Each leg of an indoor book cart needs a fitting that takes a push-in castor, without tools. Datum: the face on which the castor's head seats, with the stem pointing up.

- Leg: upright steel tube, 25 mm square, 1.2 mm wall, cut to length to suit. Its bore is 22.1 to 22.6 mm, with a weld seam up to 0.5 mm high inside.
- Castor head: 55 mm across, flat over the middle 45 mm.
- Stem: 11.1 mm across, 35 mm long. A split ring of 1 mm wire, centred 30.2 mm up, is 12 mm across when free and closes to 11.2 mm. It must squeeze through, then spring out to hold the castor.
- Loads: up to 675 N upward; up to 53 Nm of bending from the wheel.
- The leg must vent through the fitting during washing and curing.
- Quantity: 40,000 a year.

Turned from 40 mm bar, this piece would lose about 80% of the metal as chips. At 40,000 a year it is cold headed from C10C wire steel and pierced.

The 40 mm flange, 3 mm thick, sits between the leg's end and the castor's head, so weight passes straight through it. It stands 7.5 mm beyond the tube's sides and about 3 mm beyond its corners, which leaves room for a weld all round. A 21.5 mm spigot centres it and leaves 0.6 mm for the seam in the tightest tube; a 4 mm cone leads it in.

The 11.3 mm bore runs right through and vents the leg. A 13 mm chamfer at the mouth squeezes the ring. At 30.5 mm the upper chamfer lies level with the ring, which opens into it. The 17 mm barrel sees 53 Nm over 388 mm³, about 137 MPa.

The part in CadQuery (millimetres):

```python
"""Castor socket. A flanged plug for the leg, bored for the stem. Origin: the face that the castor seats on."""

import cadquery as cq

FLANGE_D, FLANGE_T = 40, 3
SPIGOT_D, SPIGOT_L = 21.5, 3  # centres it in the leg, clear of the tube's inner seam
BARREL_D, SOCKET_L = 17, 30.5
CONE_L, SOCKET_R = 4, 0.5  # the cone leads the spigot in
BORE_D, MOUTH_D = 11.3, 13  # for the stem; the chamfers at both ends squeeze its ring

flange, spigot, barrel, shoulder = FLANGE_D / 2, SPIGOT_D / 2, BARREL_D / 2, FLANGE_T + SPIGOT_L
socket = (
    cq.Workplane("XZ")
    .polyline([(0, 0), (flange, 0), (flange, FLANGE_T), (spigot, FLANGE_T), (spigot, shoulder),
               (barrel, shoulder + CONE_L), (barrel, SOCKET_L), (0, SOCKET_L)])
    .close()
    .revolve(360, (0, 0, 0), (0, 1, 0))
    .faces(">Z").workplane().hole(BORE_D)
)
socket = socket.edges(cq.selectors.RadiusNthSelector(0)).chamfer((MOUTH_D - BORE_D) / 2)
socket = socket.edges(cq.selectors.RadiusNthSelector(-1)).fillet(SOCKET_R)
socket = socket.faces(">Z").edges(cq.selectors.RadiusNthSelector(-1)).fillet(SOCKET_R)

result = socket
```
